Please design the plug that closes the rear of a hollow Morse 3 shank. It keeps chips out of a needle bearing, and it is what the lathe's ejector screw pushes on when the quill is wound back.

Take the shank's end face as zero. The shank is 20.1 mm across there, with a 0.5 mm broken edge. Its M14 x 1 thread runs 19 mm deep from a mouth that opens to 15 mm; behind it the bore is 13 mm. The plug's outer face must lie 7 mm beyond the shank's end, because the ejector reaches to that point. The quill's socket narrows to 19.8 mm there, and the plug mustn't touch it.

Allow for an ejecting push of 2,500 N. The plug comes out for regreasing, from the rear, with an ordinary key. Yearly need: 1,500.

The ejecting push should reach the shank without loading the thread. The plug therefore has an 18.5 mm head that seats flat on the shank's end. Between the 15 mm mouth and the head's edge there are 92 mm² of contact, so 2,500 N gives 27 N/mm². Plain C45 is enough, turned from bar and blackened against rust.

At 18.5 mm the head clears the narrowing socket by 0.6 mm a side, and a 0.8 mm chamfer protects its rear edge. It is 7 mm long, as the ejector requires.

The M14 x 1 thread reaches 17 mm in, short of the end of the tapped length. A 2 mm relief under the head lets the threading tool run out and the head seat fully. A 6 mm hexagon socket, 5 mm deep, is broached into a drilled hole that leaves room for the chips.

The model, in FreeCAD:

```python
"""Tail plug. z = 0 where it seats on the end of the shank."""

import FreeCAD as App
import Part
from FreeCAD import Vector
from math import cos, pi, radians, sin, tan

RELIEF_W = 2
THREAD_RELIEF_H = 0.75
KEY_AF, KEY_DEPTH, KEY_HOLE = 6, 5, 6  # hexagon sockets and their chip room
PLUG_L = 7
PLUG_D, PLUG_CHAMFER = 18.5, 0.8
PLUG_THREAD = 14
PLUG_THREAD_L = 17


def drill_point(d, angle=140):
    return d / 2 / tan(radians(angle / 2))


def turned(points):
    """A solid of revolution about z from (radius, z) points."""
    profile = [Vector(x, 0, z) for x, z in points]
    face = Part.Face(Part.makePolygon(profile + profile[:1]))
    return face.revolve(Vector(0, 0, 0), Vector(0, 0, 1), 360)


def key_socket():
    """A broached hexagon in its drilled hole, from z = 0 down. Its mouth is a 60 degree centre."""
    hole = turned([(0, 0), (0, -KEY_HOLE - drill_point(KEY_AF)), (KEY_AF / 2, -KEY_HOLE),
                   (KEY_AF / 2, -drill_point(2, 60)), (KEY_AF / 2 + 1, 0)])
    corner_r = KEY_AF / 2 / cos(pi / 6)
    corners = [Vector(corner_r * cos(i * pi / 3), corner_r * sin(i * pi / 3), 0) for i in range(6)]
    hexagon = Part.Face(Part.makePolygon(corners + corners[:1])).extrude(Vector(0, 0, -KEY_DEPTH))
    return hole.fuse(hexagon).removeSplitter()


r, core = PLUG_THREAD / 2, PLUG_THREAD / 2 - THREAD_RELIEF_H
plug = turned([(0, -PLUG_L), (PLUG_D / 2 - PLUG_CHAMFER, -PLUG_L), (PLUG_D / 2, PLUG_CHAMFER - PLUG_L), (PLUG_D / 2, 0),
               (core, 0), (core, RELIEF_W), (r, RELIEF_W), (r, PLUG_THREAD_L - THREAD_RELIEF_H), (core, PLUG_THREAD_L),
               (0, PLUG_THREAD_L)])
socket = key_socket()
socket.Placement = App.Placement(Vector(0, 0, -PLUG_L), App.Rotation(Vector(1, 0, 0), 180))
plug = plug.cut(socket).removeSplitter()

result = plug
Part.show(result)
```
